Two of these hold pens upright in a desk organizer. Heights are from the top of the deck they are fixed in.

- The deck is 3 mm thick with a 12.1 mm hole. The tray's floor is 27 mm below the deck's top.
- The pen weighs 16 g. Its nose tapers from 9.5 mm to 8.3 mm over 8.6 mm, then narrows at 30 degrees to the axis down to 6.9 mm. The point is 22 mm beyond the 9.5 mm section.
- The pen must stand by its own weight, lift out with one hand without dragging the organizer along, and never touch the floor with its point.
- The socket should hide the hole's edge and look gold.
- Needed: 6,000 a year.

A small round part, 6,000 a year, with a shaped bore: I mould it in ABS, then metallize it gold and lacquer it.

The bore follows the pen with 0.3 mm of play, from 9.8 mm at the mouth to 8.6 mm, and ends in a 30 degree cone. That is steeper than plastic's friction angle, about 17 degrees at a coefficient of 0.3, so the pen can't wedge and lifts out against its own 0.16 N. The mouth stands 3.8 mm above the deck, which leaves the point 8.8 mm off the floor.

An 18 mm domed flange covers the 12.1 mm hole. The 11.8 mm shank goes 6 mm down and is glued in. It has 1 degree of draft, and the bore opens upward, so there are no undercuts. A groove under the flange, round the shank, takes out some of the thickest plastic.

The model, in FreeCAD:

```python
"""Socket. A domed collar on a shank; z = 0 lies on the deck."""

from math import radians, tan
import FreeCAD as App
import Part
from FreeCAD import Vector

FLANGE_D, FLANGE_H, RIM_H, RIM_R = 18, 3.8, 1, 1.5
CROWN_D, CROWN_R, BORE_TOP = 11.6, 0.4, 9.8
SHANK_D, SHANK_L, DRAFT = 11.8, 6, 1
RELIEF_R = 0.75  # a groove that cores out the flange round the shank
SEAT_D, SEAT_H, SEAT_ANGLE = 8.6, 1.5, 30  # the pen rests on a cone too steep to wedge
SEAT_BOTTOM = SEAT_D - 2 * SEAT_H * tan(radians(SEAT_ANGLE))


def circles_at(shape, z):
    return [
        e
        for e in shape.Edges
        if isinstance(e.Curve, Part.Circle) and abs(e.Curve.Center.z - z) < 1e-3
    ]


draft = tan(radians(DRAFT))
shank = Part.makePolygon([
    Vector(SEAT_BOTTOM / 2, 0, -SHANK_L),
    Vector(SHANK_D / 2 - SHANK_L * draft, 0, -SHANK_L),
    Vector(SHANK_D / 2, 0, 0),
])
relief = Part.Arc(
    Vector(SHANK_D / 2, 0, 0),
    Vector(SHANK_D / 2 + RELIEF_R, 0, RELIEF_R),
    Vector(SHANK_D / 2 + 2 * RELIEF_R, 0, 0),
).toShape()
flange = Part.makePolygon([
    Vector(SHANK_D / 2 + 2 * RELIEF_R, 0, 0),
    Vector(FLANGE_D / 2, 0, 0),
    Vector(FLANGE_D / 2 - RIM_H * draft, 0, RIM_H),
    Vector(CROWN_D / 2, 0, FLANGE_H),
    Vector(BORE_TOP / 2, 0, FLANGE_H),
    Vector(SEAT_D / 2, 0, SEAT_H - SHANK_L),
    Vector(SEAT_BOTTOM / 2, 0, -SHANK_L),
])
profile = Part.Face(Part.Wire(shank.Edges + [relief] + flange.Edges))
result = profile.revolve(Vector(0, 0, 0), Vector(0, 0, 1), 360)

result = result.makeFillet(RIM_R, circles_at(result, RIM_H))
result = result.makeFillet(CROWN_R, circles_at(result, FLANGE_H))
Part.show(result)
```
